Push rod between a dispenser's thumb button and the carrier of its driving pawl. All heights are from the rod's lower end, with the button up.
- Pawl carrier, below: a peg 5.58 mm across and 6 mm long, with flats 1.34 mm in front of the axis and 1.94 behind, and a barb on each round side, 0.11 mm high and 1.5 mm wide, starting 2.8 mm up. The pawl must always face the rack.
- Guide collar: bore 10.1 mm, from 18.8 upwards, with keyways 3.7 mm wide behind and 2.9 in front, out to 6.15 mm radius, which end at 31.7; all narrow by 0.5° a side upwards. They must stop the rod's rise there.
- Button hub: bore 9.42 mm, its top stop at 57.7, with an inward bead 0.2 mm high centred 4.5 mm below that.
- Motion: 8.5 mm down and back, 330,000 times.
- Load: 30 N in compression, 6 N on the upper stop.
- 20,000 a year.

A rod that slides 330,000 times in a plastic collar calls for acetal, and its keys and socket call for moulding. It is 9.5 mm across and 57.7 mm long.

Two keys, 3.2 and 2.4 mm wide, reach 5.9 mm radius, with 0.14 to 0.25 mm of play a side. Being unequal, they fit one way only. Their tops meet the keyways' ends and stop the rise. They are 17 mm long: at the bottom of the stroke 4.4 mm still engages, and their lower ends always stay below the collar, so the gate's mark can sit there without rubbing.

The lower socket has the peg's two flats, which keep the pawl facing the rack, and two windows for its barbs. Above it the rod is hollow, which keeps the wall between 1.4 and 2 mm over most of its length. At 30 N its thinnest plain section of about 36 mm² carries under 1 MPa. The mould parts along the keys, so the sliding surface needs no taper.

The model, in build123d:

```python
"""Stem."""

from build123d import *

PLAY = 0.15  # a side, round the peg's barbs in their windows
SEAM_Z = 166.5
KEYWAY_TOP = 5.5
BUTTON_Z = 189.5
BUTTON_H = 8.5
STEM_D = 9.5
BEAD, BEAD_DROP = 0.2, 4.5  # beads that keep the button's press fits on
STEM_Z, KEY_WS, KEY_R, PEG_D, PEG_FLATS, PEG_L = 140.3, (3.2, 2.4), 5.9, 5.5, (-1.3, 1.9), 6  # keys and flats are unequal, to fit one way only
KEY_L = 17  # the keys' lower ends, one of which takes the gate, stay below the guide collar
PEG_BARB_W = 1.5
PEG_BARB_Z = 2.8
BASE = (Align.CENTER, Align.CENTER, Align.MIN)
HUNG = (Align.CENTER, Align.CENTER, Align.MAX)


def up(z):
    return Plane.XY.offset(z)


def span(x0, x1, y0, y1, mode=Mode.ADD):
    """A rectangle by its limits."""
    return Polygon((x0, y0), (x1, y0), (x1, y1), (x0, y1), align=None, mode=mode)


def key_section(play=0):
    with BuildSketch() as section:
        for side, width in zip((1, -1), KEY_WS):
            with Locations((side * KEY_R, 0)):
                Rectangle(2 * KEY_R, width + 2 * play)
        Circle(KEY_R + play, mode=Mode.INTERSECT)
    return section.sketch


def bead(d, z, mode):
    """In a section about Z: a bead inside a bore of diameter d, or the groove that takes it."""
    return Polygon((d / 2 - BEAD, z), (d / 2 + BEAD, z - 1.2), (d / 2 + BEAD, z + 1.2), align=None, mode=mode)


def peg_section(press=0):
    with BuildSketch() as section:
        Circle((PEG_D + press) / 2)
        span(PEG_FLATS[0] - press / 2, PEG_FLATS[1] + press / 2, -PEG_D, PEG_D, Mode.INTERSECT)
    return section.sketch


length = BUTTON_Z + BUTTON_H - STEM_Z
with BuildPart() as stem:
    with BuildSketch(Plane.XZ):
        span(0, STEM_D / 2, 0, length)
        bead(STEM_D, length - BEAD_DROP, Mode.SUBTRACT)
    revolve(axis=Axis.Z)
    chamfer(stem.edges().sort_by(Axis.Z)[-1], 0.4)
    with BuildSketch(up(SEAM_Z + KEYWAY_TOP - STEM_Z)):
        add(key_section())
    extrude(amount=-KEY_L)
    with Locations((0, 0, length)):
        Cone(PEG_D / 2 + 0.05, PEG_D / 2 + 0.6, length - PEG_L, align=HUNG, mode=Mode.SUBTRACT)
    # Socket for the pawl carrier's peg, with a window for each of its barbs
    extrude(peg_section(), amount=PEG_L, mode=Mode.SUBTRACT)
    with Locations((0, 0, PEG_BARB_Z - PLAY)):
        Box(PEG_BARB_W + 2 * PLAY, 2 * STEM_D, PEG_BARB_W + 2 * PLAY, align=BASE, mode=Mode.SUBTRACT)

result = stem.part
```
